This is the plate that joins a small lab jack to the carriage below it. Take the plate's centre as datum, with x along the jack.

Four pivot blocks stand on top at x = ±80, y = ±50. Each has a key 18 mm (x) by 16 mm (y), 1.6 mm high, with 3.5 mm corners and two M4 threads 10 mm apart in x. The blocks' spacing along x decides whether the platform runs level, and along y they must be free to line up with their links.

The carriage is 168 mm square. It has M6 threads at y = ±50 and two 5 mm dowels at y = ±70, standing 4 mm proud.

Each block presses down with 49 N from the payload, plus a little for the jack itself. The room is dry. We build 50 a year.

Position matters here more than strength. The blocks stand at x = ±80 and the carriage reaches to ±84, so the load goes almost straight down and the plate hardly bends. Milled 6061, 240 x 160 x 8 mm and anodised, is enough.

Four pockets, 18.4 x 16.4 mm and 1.5 mm deep, take the keys. Each block so stands on its key, 0.1 mm clear of the plate's top. I shift them outward by 0.2 mm, so that each key, pushed against the wall toward the middle, lands exactly at 80 mm. Across the plate there is 0.2 mm on each side for lining up.

The M4 screws come from below in counterbores, so the underside stays flat on the carriage. Two 6.6 mm holes take the M6 screws. The dowel holes are reamed to 5.02 mm and 4.5 mm deep, so they clear the 4 mm of dowel and stay blind. Four slots and two more 6.6 mm holes lie toward the ends.

The part in CadQuery (millimetres):

```python
"""Jack plate. The origin is the middle of its underside, with z up."""

import cadquery as cq

CLEAR = {3: 3.4, 4: 4.5, 5: 5.5, 6: 6.6}
SINK = {3: (6.5, 3.5), 4: (8, 4.4), 5: (10, 5.5), 6: (11, 6.5)}  # counterbore: diameter, depth
LEAD_IN = 0.3
POCKET_PLAY, POCKET_R = 0.4, 3.5  # room beside a part in its bed or pocket, and the pocket's corners
DOWEL_SPAN = 140
DOWEL_BLIND = 4.5
DOWEL_PILOT = 4.8
DOWEL_SLIP = 5.02
JACK_BOLT_SPAN = 100
PLATE_L, PLATE_W, PLATE_T = 240, 160, 8
SLOT_X, SLOT_L, SLOT_SPAN = 100, 25, 50
PIVOT_SPAN = 160
PIVOT_BLOCK = 20
PIVOT_SCREWS = 10
KEY_L, KEY_W, KEY_H = 18, 16, 1.5  # KEY_H is the pocket's depth; a pivot block's key is pushed against its pocket's wall toward the plate's middle, which places and squares it
BAR_L = 120


def grid(dx, dy, nx=2, ny=2, at=(0, 0)):
    return [(at[0] + (i - (nx - 1) / 2) * dx, at[1] + (j - (ny - 1) / 2) * dy) for j in range(ny) for i in range(nx)]


def along(span, at=(0, 0)):
    return grid(span, 0, 2, 1, at)


def across(span, at=(0, 0)):
    return grid(0, span, 1, 2, at)


PIVOT_SEATS = grid(PIVOT_SPAN, BAR_L - PIVOT_BLOCK)
KEY_POCKET = (KEY_L + POCKET_PLAY, KEY_W + POCKET_PLAY)
KEY_POCKETS = grid(PIVOT_SPAN + POCKET_PLAY, BAR_L - PIVOT_BLOCK)
PIVOT_BOLTS = [p for at in PIVOT_SEATS for p in along(PIVOT_SCREWS, at)]
JACK_HOLES = across(JACK_BOLT_SPAN) + along(2 * SLOT_X - SLOT_L)
SLOTS = grid(2 * SLOT_X, SLOT_SPAN)

pockets = (
    cq.Workplane("XY", origin=(0, 0, PLATE_T - KEY_H))
    .pushPoints(KEY_POCKETS)
    .rect(*KEY_POCKET)
    .extrude(KEY_H)
    .edges("|Z")
    .fillet(POCKET_R)
)

result = (
    cq.Workplane("XY")
    .rect(PLATE_L, PLATE_W)
    .pushPoints(SLOTS)
    .slot2D(SLOT_L + CLEAR[6], CLEAR[6])
    .extrude(PLATE_T)
    .faces(">Z")
    .workplane(origin=(0, 0, 0))
    .pushPoints(JACK_HOLES)
    .hole(CLEAR[6])
    .faces("<Z")
    .workplane(origin=(0, 0, 0))
    .pushPoints(across(DOWEL_SPAN))
    .hole(DOWEL_PILOT, DOWEL_BLIND + 1)
    .pushPoints(across(DOWEL_SPAN))
    .cskHole(DOWEL_SLIP, DOWEL_SLIP + 2 * LEAD_IN, 90, DOWEL_BLIND)
    .cut(pockets)
    .pushPoints(PIVOT_BOLTS)
    .cboreHole(CLEAR[4], *SINK[4])
)
```
